To move a whole batch of wafers, one rack is turned over onto another, and four of these, two from each rack, locate the pair. Each is fixed for good in a 316 stainless flange 5 mm thick, in a 3.5 mm hole whose top is countersunk at 90° to 4.0 mm. Its free end enters an identical hole in the other rack's flange until the two flanges meet face to face; it needs 0.2 to 0.4 mm of play there and must not come out beyond that flange. Only 0.75 mm of metal stands beside the hole, so fixing must not spread it. As the pair is tilted, a loaded rack of 10 N may bear sideways on a single one. Service includes 550 °C bakes, water and isopropanol. The yearly number is 600.

A press fit would push on the thin metal beside the hole, and glue would not bear the oven. The pin is therefore held from both faces. It is turned from 316 bar, with a 3.48 mm shank that slides into the hole and a 4.0 mm coned collar that sinks flush into the countersink.

Below the flange the tail is hollow, bored 2.7 mm, which leaves a wall of 0.39 mm. So thin a wall rolls outward to 4.4 mm without swelling the shank.

The nose is 3.2 mm across for 0.3 mm of play, and 4.5 mm long, so it stays inside the other flange. An R1 tip finds the hole. If one pin takes all 10 N at its tip, the root sees 10 × 4.5 ÷ 3.2 mm³ = 14 MPa.

The model, in CadQuery:

```python
"""Transfer pin. Held between a sunk collar and its rolled tail; the nose enters a second cassette's hole with 0.3 of play."""

import cadquery as cq

FLANGE_T = 5
PIN_D, PIN_H, PIN_TIP_R, PIN_COLLAR_D = 3.2, 4.5, 1, 4
PIN_SHANK_D, RIVET_D, RIVET_H = 3.48, 4.4, 0.35
TAIL_BORE_D, TAIL_BORE_IN = 2.7, 0.3  # a hollow tail rolls over without swelling the shank
PIN_TAIL = RIVET_H * (RIVET_D**2 - TAIL_BORE_D**2) / (PIN_SHANK_D**2 - TAIL_BORE_D**2)  # the length that is rolled over
riveted = True

shank, collar = PIN_SHANK_D / 2, PIN_COLLAR_D / 2
tail, end = (RIVET_D / 2, -FLANGE_T - RIVET_H) if riveted else (shank, -FLANGE_T - PIN_TAIL)

pin = (
    cq.Workplane("XZ")
    .moveTo(0, -FLANGE_T)
    .lineTo(shank, -FLANGE_T)
    .lineTo(shank, shank - collar)
    .lineTo(collar, 0)
    .lineTo(PIN_D / 2, 0)
    .lineTo(PIN_D / 2, PIN_H - PIN_TIP_R)
    .tangentArcPoint((PIN_D / 2 - PIN_TIP_R, PIN_H), relative=False)
    .lineTo(0, PIN_H)
    .close()
    .revolve(360, (0, 0, 0), (0, 1, 0))
)
tail_end = cq.Workplane("XY", origin=(0, 0, end))
pin = pin.union(tail_end.circle(tail).extrude(-FLANGE_T - end))
pin = pin.cut(tail_end.circle(TAIL_BORE_D / 2).extrude(TAIL_BORE_IN - FLANGE_T - end))

result = pin
```
